In a delivery robot's cargo compartment, two door arms swing in through slots in the side wall, and cargo must never get in their way. Design the cover over them; 12,000 are needed a year. Take the wall's inner face and its front rim as datum. The arms are flat, 4 mm thick and, inside the wall, joined only in front of the rim; their outer faces are 100 mm apart in height. With the door shut they reach 57.5 mm into the compartment at a point 37 mm behind the rim, and 62 mm behind the rim at a depth of 26 mm. From there they swing 90° out through the front. The wall is a flat moulding whose outer side is taken up by the door's drive. Boxes of up to 10 kg slide against the cover, which is wiped with disinfectant and should take as little cargo room as it can.

The arms leave forward, so the cover is a hood with its mouth at the rim. I mould it in ABS with a 2 mm wall. The mould's core runs parallel to the sloping back: if it ended 1.3 mm further forward at the crown, the back would be 3 mm thick there, which lengthens the cooling and may leave a sink mark.

Its crown stands 61.5 mm off the wall, which leaves 2 mm inside over the arms. The hood reaches 88 mm behind the rim at the wall and only 46 mm at the crown. That follows the arms' shape and gives cargo a sloping back to slide off. Inside it is at least 109 mm high, for arms that span 100.

Screws would need access behind the wall, where the drive is. A flange on three sides, 7 mm wide above and below the hood and 9 mm behind it, gives room for adhesive instead. The hood meets the flange with a 1 mm fillet outside and 3 mm inside, so a pushed box does not load a sharp corner. The mouth leans 5°, because the mould's halves shut on each other along it.

With its mouth fully open, the hood would keep boxes out of the arms' way, but not small cargo. With the door open, anything smaller than about 109 × 59 mm could get in, and the closing arms would strike it. So a 2 mm wall closes the middle of the mouth, from the crown to the compartment's wall. At 86 mm high it stays 3 mm clear of both arms and leaves each a slot of 12 to 14 mm. Pens and letters would still fit through, so each slot also gets two soft rubber lips, glued on, that meet at the arm's height and give way to the arm. The lips are parts of their own, and still have to be drawn.

The wall leans with the mouth and is 1.4 mm less high at its foot, so the mould still opens. A 1 mm chamfer fills its corner under the crown. Its foot is glued to the compartment's wall, as the flange is: held by the crown alone, it would yield to a push of about 40 N at the foot, and a 10 kg box weighs 98 N. On 2 × 84 mm of glue that is 0.6 N/mm², and adhesives for ABS bear several times as much.

CAD program (CadQuery, mm):

```python
"""Hinge guard."""

import math
import cadquery as cq

SHUT_OFF = 5  # the lean of faces where a mould's halves shut on each other
LINER_HALF = 186
LINER_WALL = 2.5
HINGE_Y = 203
CRANK_OUT = 77
GUARD_WALL, GUARD_FLANGE, GUARD_L, GUARD_HALF = 2, 7, (88, 46), (58, 56.5)  # lengths and half heights at its foot and its crown
GUARD_CROWN = LINER_HALF - LINER_WALL - (HINGE_Y - CRANK_OUT) + 2 + GUARD_WALL  # leaves 2 inside over the arms
MOUTH_HALF = (42.3, 43)  # half heights of the mouth's wall at its foot and its crown, at least 3 clear of the arms
FAR = 400


def tangent(angle):
    return math.tan(math.radians(angle))


def window(a0, a1, b0, b1, radius, z=0):
    """A rectangle with rounded corners, at the height z."""
    sketch = cq.Sketch().rect(a1 - a0, b1 - b0).vertices().fillet(radius)
    return sketch.moved(cq.Location(cq.Vector((a0 + a1) / 2, (b0 + b1) / 2, z)))


def guard_hood(inset):
    """z stands on the inner face of the compartment's wall, x = 0 is the wall's front rim, and y runs along its height."""
    crown = GUARD_CROWN - inset
    sections = [
        window(1.2 * inset - length, 60, inset - half, half - inset, 6 - inset, z)
        for z, length, half in zip((-1, crown), (GUARD_L[0], GUARD_L[1] + 0.67 * inset), GUARD_HALF)  # the sloping back stays parallel
    ]
    return (
        cq.Workplane("XY")
        .placeSketch(*sections)
        .loft(ruled=True)
        .faces(">Z")
        .edges()
        .fillet(4 - inset)
    )


def hood_on_sheet(top, inset, radius):
    """A hood that stands on a sheet, with a fillet round its foot."""
    return (
        cq.Workplane("XY", origin=(0, 0, -50))
        .box(2 * FAR, 2 * FAR, 50 + top, centered=(True, True, False))
        .union(guard_hood(inset))
        .edges(cq.selectors.BoxSelector((-200, -200, top - 0.1), (200, 200, top + 0.1)))
        .fillet(radius)
    )


def mouth_wall():
    """It closes the middle of the mouth, leans with it, and leaves a slot for each arm. A chamfer fills its corner under the crown.
    Its foot is glued to the compartment's wall; rubber lips, glued on and not drawn here, close the slots."""
    under, sections = GUARD_CROWN - GUARD_WALL, []
    for z, half, back in ((0, MOUTH_HALF[0], GUARD_WALL), (under - 1, MOUTH_HALF[1], GUARD_WALL), (under + 1, MOUTH_HALF[1], GUARD_WALL + 2)):
        lean = z * tangent(SHUT_OFF)
        points = [(-back - lean, -half, z), (5 - lean, -half, z), (5 - lean, half, z), (-back - lean, half, z)]
        sections.append(cq.Wire.makePolygon([cq.Vector(*p) for p in points], close=True))
    return cq.Workplane(obj=cq.Solid.makeLoft(sections, True))  # the mouth trims its front


def hinge_guard():
    """It houses a door's arms inside the compartment, and keeps cargo out of their way. A wall closes the middle of its mouth."""
    flange = (
        cq.Workplane("XY", origin=(0, 0, -10))
        .placeSketch(window(-GUARD_L[0] - GUARD_FLANGE, 0, -GUARD_HALF[0] - GUARD_FLANGE, GUARD_HALF[0] + GUARD_FLANGE, 3))
        .extrude(FAR)
    )
    mouth = (
        cq.Workplane("XZ")
        .polyline([(0, 0), (FAR, 0), (FAR, FAR), (-FAR * tangent(SHUT_OFF), FAR)])
        .close()
        .extrude(FAR, both=True)
    )
    room = hood_on_sheet(0, GUARD_WALL, 1.5 * GUARD_WALL).cut(mouth_wall())
    return hood_on_sheet(GUARD_WALL, 0, GUARD_WALL / 2).cut(mouth).intersect(flange).cut(room)


result = hinge_guard()
```
